- Guides the top edges of upright flat cartons as they are pushed toward the mouth of a magazine, so that one standing high is led down.
- Clamps up against a block 60 wide and 44 long in the direction of travel. The block's underside slopes 20° down in the direction of travel, and its middle lies 59 past the mouth.
- A clamping cheek, 40 long and 3 thick, is joined to one long edge of the finger, centred on the block and flush with the block's side.
- Load: up to 50 N upward at the upstream end, when a stack is put in carelessly.
- Two per machine, 50 a year. Card rubs on it.

The block supplies the slope, so the finger can be a plain strip: 30 wide and 3 thick, flat for 130 mm where it lies against the block. Measured along its flat, it reaches 135 upstream of the block's middle and 52 downstream. On the slope, the upstream tip is 121 from the block's middle along the travel, so it stands 62 before the mouth. The upstream end is bent up by 25°, and the downstream end down by 51°.

The upstream end is bent up to let high cartons in under it: they are led down by up to 43 mm by the mouth. Bent down by 25° on the 20° slope, it would leave the tip 4 mm lower than the bend behind it. A carton standing higher than the tip would then butt against the cut end, and one that just passed under it would be led down only 7 mm.

The worst load bends it at the block's edge, 99 mm from the upstream tip, measured along the travel. 50 N gives 5.0 N·m there, and on a 30 x 3 section that is 110 MPa. 304 yields at about 210, so a careless stack won't leave it bent.

Stainless needs no paint for the card to wear off. The strip is laser-cut and bent twice. It has no holes, since the cheek carries the clamp.

CAD program (CadQuery, mm):

```python
"""Top finger."""

import cadquery as cq

Z = cq.Vector(0, 0, 1)


def folded(t, width, *corners):
    """A sheet bent at the corners, inside radius t; the metal lies left of the line."""
    points = [cq.Vector(*c) for c in corners]
    normals = [Z.cross((b - a).normalized()) for a, b in zip(points, points[1:])]
    mitres = [(m + n) * (1 / (1 + m.dot(n))) for m, n in zip(normals, normals[1:])]
    offsets = [normals[0]] + mitres + [normals[-1]]
    far = [p + o * t for p, o in zip(points, offsets)]
    outline = [(p.x, p.y) for p in points + far[::-1]]
    sheet = cq.Workplane("YZ", origin=(-width / 2, 0, 0)).polyline(outline).close().extrude(width)

    for near, opposite, m, n in zip(points[1:-1], far[1:-1], normals, normals[1:]):
        left = m.cross(n).z > 0
        inside, outside = (opposite, near) if left else (near, opposite)
        for corner, radius in ((inside, t), (outside, 2 * t)):
            edge = cq.selectors.NearestToPointSelector((0, corner.x, corner.y))
            sheet = sheet.edges("|X").edges(edge).fillet(radius)
    return sheet


# the upstream end is bent up, to let high cartons in under it
result = folded(3, 30, (-135, 16), (-95, -3), (35, -3), (52, -24))
```
